Requirements for the wheel centre of a small indoor robot car, 4,000 a year. All positions are from the tyre's mid-plane, outboard positive.

- Shaft: 7 mm plastic, with two flats 4.8 mm apart over its last 8 mm. It ends at -11.7 mm and has a 1.7 mm pilot hole, 9 mm deep.
- Chassis wall at -19.5 mm; nothing may touch it.
- Tyre: soft rubber sleeve, bore 28.1 mm, from -9 to +5.5 mm, with four lengthwise grooves 1.6 mm wide. Its inboard wall, from -13 to -11 mm, has a 36.1 mm hole that needs support. It should be held slightly stretched.
- The tyre's outer face is at +13 mm; stay inside it.
- Load 3.4 N at the mid-plane and 2.8 N sideways at the floor, 35.5 mm below the axis; torque up to 0.12 N m either way, with no rattle on the flats.
- Pupils fit and remove the wheel with a screwdriver. The screw is a 2.2 x 9.5 mm tapping screw with a 4.2 mm pan head.
- A bought dome plug caps the screw's well: 9 mm across, for a 6.5 mm hole, with a stem 4 mm long.

The tyre sits in a groove: a seat 28.4 mm across between a 30 mm face and a 36.4 mm step that carries its inboard wall. Both diameters stretch the rubber by 0.15 mm on the radius. Four keys, 0.6 mm high, fill its grooves and take about 2 N each.

A boss runs inboard to -18.7 mm, 0.8 mm short of the chassis, and takes 7 mm of the shaft. The socket has 0.1 mm of play a side at its mouth and 0.6° of draft. Four small ribs near its floor press 0.05 mm into the flats' space and take up the play. A screw through the 2 mm floor bites 7.5 mm into the shaft's pilot hole. Weight and side push tilt the hub with about 150 N mm, some 22 N at each end of the socket.

Injection moulding in polypropylene suits 4,000 a year and gives ribs that yield without cracking. The groove cannot leave a straight mould, so two slides form it. The seat's wall is 1.3 mm and the face's about 2.5 mm, with eight windows.

The part in FreeCAD (millimetres):

```python
"""Hub. A dished face with eight windows, a keyed seat for the tyre, and a boss that is screwed to the gearmotor's shaft."""

import FreeCAD as App
import Part
from FreeCAD import Vector
from math import asin, cos, radians, sin, tan

pitch = 10
deck_rows = 11
deck_w = deck_rows * pitch
track = 149
seat_r, seat_top, seat_end, flange_slope = 14.2, 5.5, -9, 0.1  # the tyre's sleeve sits between the hub's face and its step
step_r, step_end, step_lead = 18.2, -14.5, 1  # the step carries the tyre's inboard wall
key_count, key_d, key_h = 4, 1.6, 0.6
hub_r, hub_face_z, hub_dish, hub_wall = 15, 7.3, 3, 2
cap_r = 4.5
cap_stem_d = 6.5
cap_grip = 0.08
window_count, window_in, window_out = 8, (5.9, 0.6), (9.4, 2.1)
barrel_wall, root_r = 1.3, 0.5
boss_r, socket_depth, socket_play, socket_floor = 5.2, 7, 0.1, 2  # the play is at the mouth
rib_r, rib_grip, rib_gap, rib_l, rib_lead = 0.5, 0.05, 3, 3, 1.2  # the grip is on each side
wheel_screw_clear = 2.5
draft = 0.6
dish_z, flange_z = hub_face_z - hub_dish, seat_top + flange_slope
bore_r, key_r = seat_r - barrel_wall, seat_r + key_h - key_d / 2
gear_w = 18.7
shaft_d = 7
shaft_flats = 4.8
shaft_l = 36.7
rail_y = deck_w / 2
rail_t = 1.2
motor_y = rail_y - rail_t - gear_w / 2
shaft_end_z = motor_y + shaft_l / 2 - track / 2
boss_z = shaft_end_z - socket_depth
slope = tan(radians(draft))
origin, axis = Vector(0, 0, 0), Vector(0, 0, 1)


def line(a, b):
    """A straight edge."""
    return Part.LineSegment(a, b).toShape()


def arc(a, b, c):
    """An arc through three points."""
    return Part.Arc(a, b, c).toShape()


def corner_arc(before, corner, after, r):
    """The start, middle and end of the arc that rounds a corner."""
    u, v = (before - corner).normalize(), (after - corner).normalize()
    half = u.getAngle(v) / 2
    middle = (u + v).normalize() * (r / sin(half) - r)
    reach = r / tan(half)
    return corner + u * reach, corner + middle, corner + v * reach


def hub_blank():
    """The turned shape of the hub: the cap's seat, dished face, the tyre's seat and step, and boss."""
    under_dish, under_rim, under_step = dish_z - hub_wall, seat_top - 0.6, seat_end - barrel_wall - flange_slope
    rim_r = 1.2
    dish_edge, rim_start = Vector(cap_r, 0, dish_z), Vector(hub_r - rim_r, 0, hub_face_z)
    rim_mid = Vector(hub_r - rim_r + rim_r * sin(radians(45)), 0, hub_face_z - rim_r + rim_r * cos(radians(45)))
    # radius, height and rounding of each corner
    corners = [
        (hub_r, hub_face_z - rim_r, 0),
        (hub_r, flange_z, 0),
        (seat_r, seat_top, 0),
        (seat_r, seat_end, root_r),
        (step_r - step_lead, seat_end - flange_slope, 0),
        (step_r, seat_end - 2 * step_lead, 0),
        (step_r, step_end, 0),
        (step_r - barrel_wall, step_end, 0),
        (step_r - barrel_wall - 0.1, under_step, root_r),
        (bore_r, under_step, 0),
        (bore_r - (under_rim - under_step) * slope, under_rim, root_r),
        (boss_r, under_dish, 0),
        (boss_r - (under_dish - boss_z) * slope, boss_z, 0),
        (0, boss_z, 0),
        (0, dish_z, 0),
    ]
    points = [Vector(x, 0, z) for x, z, r in corners]
    outline = [
        line(Vector(0, 0, dish_z), dish_edge),
        arc(dish_edge, Vector(9, 0, dish_z + 2), rim_start),
        arc(rim_start, rim_mid, points[0]),
    ]
    last = points[0]
    for i in range(1, len(points)):
        r = corners[i][2]
        if r:
            start, middle, end = corner_arc(points[i - 1], points[i], points[i + 1], r)
            outline += [line(last, start), arc(start, middle, end)]
            last = end
        else:
            outline.append(line(last, points[i]))
            last = points[i]
    return Part.Face(Part.Wire(outline)).revolve(origin, axis, 360)


hub = hub_blank()

# windows, wider toward the rim
(x0, r0), (x1, r1) = window_in, window_out
flare = asin((r1 - r0) / (x1 - x0))
inner, outer = [
    [Vector(x - r * sin(flare), k * r * cos(flare), hub_face_z) for k in (1, -1)]
    for x, r in (window_in, window_out)
]
window = Part.Wire([
    arc(inner[0], Vector(x0 - r0, 0, hub_face_z), inner[1]),
    line(inner[1], outer[1]),
    arc(outer[1], Vector(x1 + r1, 0, hub_face_z), outer[0]),
    line(outer[0], inner[0]),
])
punch = Part.Face(window).extrude(Vector(0, 0, -(hub_dish + hub_wall + 0.5)))
hub = hub.cut([punch.rotated(origin, axis, i * 360 / window_count) for i in range(window_count)])

# keys across the seat: they drive the tyre
key = Part.makeCylinder(key_d / 2, seat_top - seat_end + 1, Vector(-key_r, 0, seat_end - 0.5))
hub = hub.fuse([key.rotated(origin, axis, i * 360 / key_count) for i in range(key_count)]).removeSplitter()

# socket for the 7 mm shaft with two flats, with a lead-in; the screw draws its floor onto the shaft's end
socket_r, flat_y = shaft_d / 2 + socket_play, shaft_flats / 2 + socket_play
shrink = socket_depth * slope
socket = Part.makeCone(socket_r, socket_r - shrink, socket_depth, Vector(0, 0, boss_z)).rotated(origin, axis, 90)
side = -(shaft_d + 1) / 2
flats = Part.Face(Part.makePolygon([
    Vector(side, -flat_y, boss_z),
    Vector(side, flat_y, boss_z),
    Vector(side, flat_y - shrink, shaft_end_z),
    Vector(side, shrink - flat_y, shaft_end_z),
    Vector(side, -flat_y, boss_z),
])).extrude(Vector(shaft_d + 1, 0, 0))
hub = hub.cut(socket.common(flats))
mouth = [e for e in hub.Edges if abs(e.CenterOfMass.z - boss_z) < 0.001 and e.BoundBox.XMax < boss_r - 1]
hub = hub.makeChamfer(0.4, mouth)

# four short ribs with tapered noses take the play off the flats
ribs = []
rib_y = shaft_flats / 2 + rib_r - rib_grip
for x in (-rib_gap / 2, rib_gap / 2):
    for y in (-rib_y, rib_y):
        foot = Vector(x, y, shaft_end_z - rib_l)
        ribs.append(Part.makeCylinder(rib_r, rib_l + 0.5, foot))
        ribs.append(Part.makeCone(rib_r / 2, rib_r, rib_lead, foot - Vector(0, 0, rib_lead)))
hub = hub.fuse(ribs).removeSplitter()

# the well for the screw and its driver; the cap's stem grips in its mouth
well_l, mouth_r = dish_z - shaft_end_z - socket_floor, cap_stem_d / 2 - cap_grip / 2
hub = hub.cut(Part.makeCone(mouth_r - well_l * slope, mouth_r, well_l, Vector(0, 0, dish_z - well_l)))
hub = hub.cut(Part.makeCylinder(wheel_screw_clear / 2, dish_z - boss_z, Vector(0, 0, boss_z)))
well_edge = [
    e for e in hub.Edges
    if isinstance(e.Curve, Part.Circle) and abs(e.CenterOfMass.z - dish_z) < 0.01 and e.Curve.Radius < cap_r - 0.5
]
hub = hub.makeChamfer(0.3, well_edge)

result = hub
Part.show(result)
```
